- Carries the two plates of a robot's upper arm and joins them to the reducer.
- Datum: the middle plane between the arm plates. Their hubs fill 47 to 77 mm on each side, with 50 mm bores and an 8 mm dowel hole on an 80 mm circle.
- Rear: the reducer's flange at 77 mm, with a 50 mm pilot 8 deep, and eleven M8 and an 8 mm dowel on the 80 mm circle. Its screws are M8 x 55 and clamp the rear hub too.
- Front: six M10 on the same circle hold the hub. A bearing with a 40 mm bore reaches from 127 to 176 mm.
- Between the plates a moving rod comes within 28 mm of the axis.
- Torque: up to 1,380 Nm at the reducer, about half of it passing to the front plate.
- 80 a year.

A spool answers this: two 104 mm flanges bear on the hubs' inner faces, with a slim waist between them. The waist is 44 mm, which leaves 6 mm to the passing rod. It is bored 34, so half the torque gives 690 Nm x 22 / 237,000 mm⁴ = 64 MPa in shear. That and the journal call for 42CrMo4.

The reducer's screws must go in from between the flanges. These stand 74 mm apart, and an M8 x 55 with its head is 63 long. The key reaches them through the front flange, whose six M10 threads and five plain holes lie in line with them.

The shaft is turned from the solid. Both 50 mm pilots and the 40 mm journal are ground together, so that reducer and bearing share one axis. Both flanges are drilled in one jig, which lines up the dowels and so the two arm plates.

The part in FreeCAD (millimetres):

```python
"""Shoulder shaft. A spool between the arm plates: -Z is bolted to the reducer, +Z runs in the flange bearing.
The reducer's screws are laid in between the flanges; their key passes through the front one's holes and threads."""

import math
import FreeCAD as App
import Part
from FreeCAD import Vector

LEAD_IN, CENTRE_D = 0.5, 6  # chamfer at bores, spigots and shaft ends; centre holes
SLIP = 0.02  # taken off a shaft that is pushed through its bore
PRESS = 0.02  # a dowel's tight hole is reamed so much under size (P7)
CLEAR = {4: 4.5, 5: 5.5, 6: 6.6, 8: 9, 10: 11, 12: 13.5, 16: 17.5}
DOWEL = 8
PLATE_T = 20
FRONT_Y = -115
UCFC_BORE = 40
UCFC_END = 41
FLANGE_PCD = 80
SPIGOT_D = 50
ARM_Y = 77
BOSS_T = 30
SPOOL_D, SPOOL_T, SPOOL_Y, SPOOL_NOSE = 104, 10, ARM_Y - BOSS_T, 6
WAIST_D = 44  # the lower levelling rod passes it when both arms are up
NECK_D, NECK_END, SHAFT_BORE = 48, 125, (34, 195)
SHAFT_END = PLATE_T - FRONT_Y + UCFC_END
UP, DOWN = Vector(0, 0, 1), Vector(0, 0, -1)


def toward(p, angle, along, across=0):
    """The point that lies so far along a direction from p, and so far to the left of it."""
    c, s = math.cos(math.radians(angle)), math.sin(math.radians(angle))
    return (p[0] + along * c - across * s, p[1] + along * s + across * c)


def ring_of(pcd, count, first=0):
    return [toward((0, 0), first + 360 * k / count, pcd / 2) for k in range(count)]


FLANGE_DOWEL, *FLANGE_SCREWS = ring_of(FLANGE_PCD, 12, 180)
FRONT_SCREWS, KEY_HOLES = FLANGE_SCREWS[::2], FLANGE_SCREWS[1::2]


def solid_shaft(z, *steps):
    """A solid shaft from z upward, by steps of (diameter, length)."""
    pieces = []
    for d, length in steps:
        pieces.append(Part.makeCylinder(d / 2, length, Vector(0, 0, z)))
        z += length
    return pieces[0].multiFuse(pieces[1:]).removeSplitter()


def drilled(d, depth, p, way=DOWN):
    return Part.makeCylinder(d / 2, depth, p, way)


def fitted(d, depth, p, way=DOWN):
    """A reamed or bored hole with its lead-in."""
    lead_in = Part.makeCone(d / 2 + LEAD_IN, d / 2, LEAD_IN, p, way)
    return lead_in.fuse(Part.makeCylinder(d / 2, depth - LEAD_IN, p + way * LEAD_IN, way))


def centre_hole(p):
    """For the tailstock and the grinder's centres, 60 degrees."""
    return Part.makeCone(CENTRE_D / 2, 0.1, (CENTRE_D / 2 - 0.1) / math.tan(math.radians(30)), p, DOWN)


def rims(part, d, *heights):
    """The circular edges of this diameter at these heights."""
    return [e for e in part.Edges if isinstance(e.Curve, Part.Circle)
            and abs(2 * e.Curve.Radius - d) < 1e-3 and any(abs(e.Curve.Center.z - z) < 1e-3 for z in heights)]


def on(z, points):
    return [Vector(x, y, z) for x, y in points]


rear = -ARM_Y - SPOOL_NOSE
part = solid_shaft(rear, (SPIGOT_D - SLIP, SPOOL_NOSE + BOSS_T), (SPOOL_D, SPOOL_T), (WAIST_D, 2 * (SPOOL_Y - SPOOL_T)), (SPOOL_D, SPOOL_T),
                   (SPIGOT_D - SLIP, BOSS_T), (NECK_D, NECK_END - ARM_Y), (UCFC_BORE - SLIP, SHAFT_END - NECK_END))
part = part.makeChamfer(LEAD_IN, rims(part, SPIGOT_D - SLIP, rear, ARM_Y) + rims(part, SPOOL_D, -SPOOL_Y, SPOOL_Y) + rims(part, NECK_D, NECK_END))
part = part.makeChamfer(2 * LEAD_IN, rims(part, UCFC_BORE - SLIP, SHAFT_END))

holes = [drilled(CLEAR[8], SPOOL_T, p) for p in on(SPOOL_T - SPOOL_Y, FLANGE_SCREWS)]
holes.append(fitted(DOWEL - PRESS, SPOOL_T, Vector(*FLANGE_DOWEL, SPOOL_Y)))
holes.append(fitted(DOWEL - PRESS, SPOOL_T, Vector(*FLANGE_DOWEL, -SPOOL_Y), UP))
holes += [drilled(CLEAR[8], SPOOL_T, p) for p in on(SPOOL_Y, KEY_HOLES)]
holes += [drilled(10, SPOOL_T, p) for p in on(SPOOL_Y, FRONT_SCREWS)]
holes.append(drilled(*SHAFT_BORE, Vector(0, 0, rear), UP))
holes.append(centre_hole(Vector(0, 0, SHAFT_END)))

result = part.cut(holes)
Part.show(result)
```
